End closure for the body of a small solar walking toy, the same at front and rear. Sizes are from the body's end plane, its centre line and the leg axles' height.
- Body: 40 mm wide, heights 8.5 to 48.5 at the front and to 49.6 at the rear. Project at most 4 mm.
- Four hooks, at heights 15 and 43, lie 16.5 to 18.2 mm either side of centre. Each is 4.2 high and stands out 2.3; its last 1.0 rises 0.7 above the throat behind it.
- A shelf ends flush with the end plane, underside at 36.5.
- A neck plug, stem 6.02 mm, enters at height 28 on centre and catches 3.25 behind the outer face. It brings 5 N, 5.8 mm out from that face, and a moment of 15 N mm from the neck's friction.
- Building pins at ±15, heights 23 and 28: 3 mm holes gripped over 3 mm, with 4 mm recesses 1.2 deep; 5 mm through in all, the thickness of the kit's beams.
- A wheel turns 0.6 mm behind the end plane, 5 to 6.6 off centre.
- The gears must stay visible.
- Fitted and removed by a child's hands.
- 400,000 a year.

The closure must show the gears and flex when a child fits it, so I mould it in clear polycarbonate. It is a shallow tray, 39.2 x 40.5 x 2.4 mm with 1.2 mm walls.

Four windows go over the hooks. The cover is offered up 0.8 mm high and slides down, which brings a ledge in each window behind its hook. The windows run right through, so the two tool halves form the ledges without slides. A catch 6 mm wide then clicks 0.45 mm under the shelf and stops the cover sliding up again; the tray bows to let it pass.

The plug's socket is 3.2 mm deep, with a wall 8.4 mm across. It stays within 4.2 mm of centre and so passes beside the wheel, which starts at 5. The pin holes need 5 mm of depth, so each pair sits in one oval boss on the inside, with two small cores at its waist to thin the plastic. Notches at top and bottom complete the outline.

The model, in build123d:

```python
"""Cover. Rim on z = 0, the body's end plane; outer face at COVER_DEPTH. Heights, such as DECK_Z, run along y. The deck is the shelf."""

from math import radians, tan
from build123d import *

GRID, BEAM_T = 5, 5
HOLE_D, HOLE_GRIP, CBORE_D, CBORE_DEPTH = 3, 3, 4, 1.2
DRAFT, CORE_DRAFT, LEAD_IN = 1, 0.6, 0.3
RIB = 1.2
SOCKET_D, SOCKET_OD, SOCKET_DEPTH = 6, 8.4, 3.2
BODY_X = 20
BODY_BOTTOM = 8.5
PLATE_T = 1.8
BOSS_D = 5.4
BOSS_CORE_D, BOSS_CORE_AT, BOSS_CORE_DEPTH = 1, 1.5, 2.4
POST_Y = 3 * GRID
TAB_Z, TAB_W, TAB_X, TAB_T, TAB_L = (15, 43), 4.2, BODY_X - PLATE_T, 1.7, 2.3
HOOK, HOOK_L, COVER_SLIDE, CLICK, CLICK_W = 0.7, 1, 0.8, 0.45, 6  # a cover slides down behind the hooks and clicks under the deck
DECK_Z = 36.5
COVER_X, COVER_DEPTH, COVER_T, COVER_TOP, COVER_CORNER, COVER_BEVEL = 19.6, 2.4, 1.2, 49, 1.5, 0.6
COVER_TOP_NOTCH, COVER_LOW_NOTCH = (10, 7.5, 39.3), (5.2, 3.8, 12.3)  # half-width at the mouth and at the root, height of the root
COVER_SOCKET_Z = 28


def slope(length, angle=DRAFT):
    return length * tan(radians(angle))


def outline(points, radius=0):
    with BuildSketch() as sketch:
        area = sum(a[0] * b[1] - a[1] * b[0] for a, b in zip(points, points[1:] + points[:1]))
        Polygon(*(points if area > 0 else points[::-1]), align=None)
        if radius:
            fillet(sketch.vertices(), radius)
    return sketch.sketch


def oblong(x0, x1, y0, y1, radius=0):
    return outline([(x0, y0), (x1, y0), (x1, y1), (x0, y1)], radius)


def prism(sketch, z0, z1, draft=0):
    """The sketch, drawn at z0 and carried up or down to z1, narrowing by the draft."""
    with BuildPart() as part:
        extrude(Pos(0, 0, z0) * (sketch if z1 > z0 else mirror(sketch, Plane.XY, mode=Mode.PRIVATE)), abs(z1 - z0), dir=(0, 0, 1 if z1 > z0 else -1), taper=draft)
    return part.part


def turned(profile):
    """A profile of (radius, z) revolved about z."""
    with BuildPart() as part:
        revolve(Plane.XZ * outline(profile), Axis.Z)
    return part.part


def peg(d, z0, z1, draft=0, lead=0):
    """A round post from z0 to z1, with draft and a chamfer at its tip."""
    way, tip = (1 if z1 > z0 else -1), d / 2 - slope(abs(z1 - z0), draft)
    end = [(tip, z1 - way * lead), (tip - lead, z1)] if lead else [(tip, z1)]
    return turned([(0, z0), (d / 2, z0), *end, (0, z1)])


def bore(d, z0, z1, draft=0):
    """A hole from its chamfered mouth at z0 to z1."""
    way = 1 if z1 > z0 else -1
    return turned([(0, z0), (d / 2 + LEAD_IN, z0), (d / 2, z0 + way * LEAD_IN), (d / 2 - slope(abs(z1 - z0), draft), z1), (0, z1)])


def pin_hole(z0, z1, low=CBORE_DEPTH, high=CBORE_DEPTH):
    """The kit's hole, with a counterbore of the given depth at each end. Past its gripping length it opens out with draft."""
    r, wide = HOLE_D / 2, CBORE_D / 2
    spare = max(z1 - z0 - low - high - HOLE_GRIP, 0) if bool(low) != bool(high) else 0

    def mouth(z, way, depth):
        if depth:
            return [(wide, z), (wide - slope(depth, 2), z + way * depth), (r + LEAD_IN / 2, z + way * depth), (r, z + way * (depth + LEAD_IN / 2))]
        return [(r + slope(spare), z), (r, z + way * spare)] if spare else [(r, z)]

    return turned([(0, z0), *mouth(z0, 1, low), *mouth(z1, -1, high)[::-1], (0, z1)])


def twin_boss(width, z0, z1):
    """One boss round two holes that lie a grid apart on x, with two small cores at its waist."""
    with BuildSketch() as oval:
        SlotCenterToCenter(GRID, width)
    with BuildPart() as boss:
        add(prism(oval.sketch, z0, z1, DRAFT))
        with Locations((0, BOSS_CORE_AT), (0, -BOSS_CORE_AT)):
            add(peg(BOSS_CORE_D, z1, z1 + (BOSS_CORE_DEPTH if z0 > z1 else -BOSS_CORE_DEPTH), CORE_DRAFT), mode=Mode.SUBTRACT)
    return boss.part


def across(sketch, x0, x1):
    """A sketch of (y, z) carried along x."""
    with BuildPart() as part:
        extrude(Plane.YZ.offset(x0) * sketch, x1 - x0, dir=(1, 0, 0))
    return part.part


def cover_outline(inset):
    (top_mouth, top_root, top_z), (low_mouth, low_root, low_z) = COVER_TOP_NOTCH, COVER_LOW_NOTCH
    half = [(low_root, low_z), (low_mouth, BODY_BOTTOM), (COVER_X - COVER_CORNER, BODY_BOTTOM), (COVER_X, BODY_BOTTOM + COVER_CORNER), (COVER_X, COVER_TOP - 0.8), (COVER_X - 0.8, COVER_TOP), (top_mouth, COVER_TOP), (top_root, top_z)]
    with BuildSketch() as sketch:
        add(outline(half + [(-x, z) for x, z in half[::-1]]))
        if inset:
            offset(amount=-inset, kind=Kind.INTERSECTION)
    return sketch.sketch


inside = COVER_DEPTH - COVER_T
with BuildPart() as cover:
    extrude(cover_outline(0), COVER_DEPTH, dir=(0, 0, 1))
    chamfer(cover.faces().sort_by(Axis.Z)[-1].edges(), COVER_BEVEL)
    extrude(cover_outline(RIB), inside, dir=(0, 0, 1), mode=Mode.SUBTRACT)
    with Locations(*[Pos(way * POST_Y, COVER_SOCKET_Z - GRID / 2) * Rot(0, 0, 90) for way in (1, -1)]):
        add(twin_boss(BOSS_D + 0.4, inside, COVER_DEPTH - BEAM_T))
    with Locations(*[(way * POST_Y, COVER_SOCKET_Z - k * GRID) for way in (1, -1) for k in (0, 1)]):
        add(pin_hole(COVER_DEPTH - BEAM_T, COVER_DEPTH, low=0), mode=Mode.SUBTRACT)
    with Locations((0, COVER_SOCKET_Z)):
        add(peg(SOCKET_OD, inside, COVER_DEPTH - SOCKET_DEPTH, DRAFT))
        add(bore(SOCKET_D, COVER_DEPTH, COVER_DEPTH - SOCKET_DEPTH), mode=Mode.SUBTRACT)
    for z in TAB_Z:  # framed windows, each with a ledge for its tab's hook
        low, high, x0, x1 = z - TAB_W / 2 - COVER_SLIDE - 0.1, z + TAB_W / 2 + 0.1, TAB_X - TAB_T - 1, TAB_X + 0.1
        for way in (1, -1):
            add(prism(oblong(way * (x0 - RIB), way * (COVER_X - RIB + 0.1), low - RIB, high + RIB), 0, inside))
            add(prism(oblong(way * x0, way * x1, low, high - HOOK - 0.05), 0, COVER_DEPTH), mode=Mode.SUBTRACT)
            add(prism(oblong(way * x0, way * x1, low, high), TAB_L - HOOK_L - 0.1, COVER_DEPTH), mode=Mode.SUBTRACT)
    # the cover bows to let this catch over the deck's edge
    top = DECK_Z - 0.05
    add(across(outline([(top, inside), (top, 0), (top - 0.6 * CLICK, -CLICK), (top - 0.8, -CLICK), (top - RIB, inside)]), -CLICK_W / 2, CLICK_W / 2))

result = cover.part
```
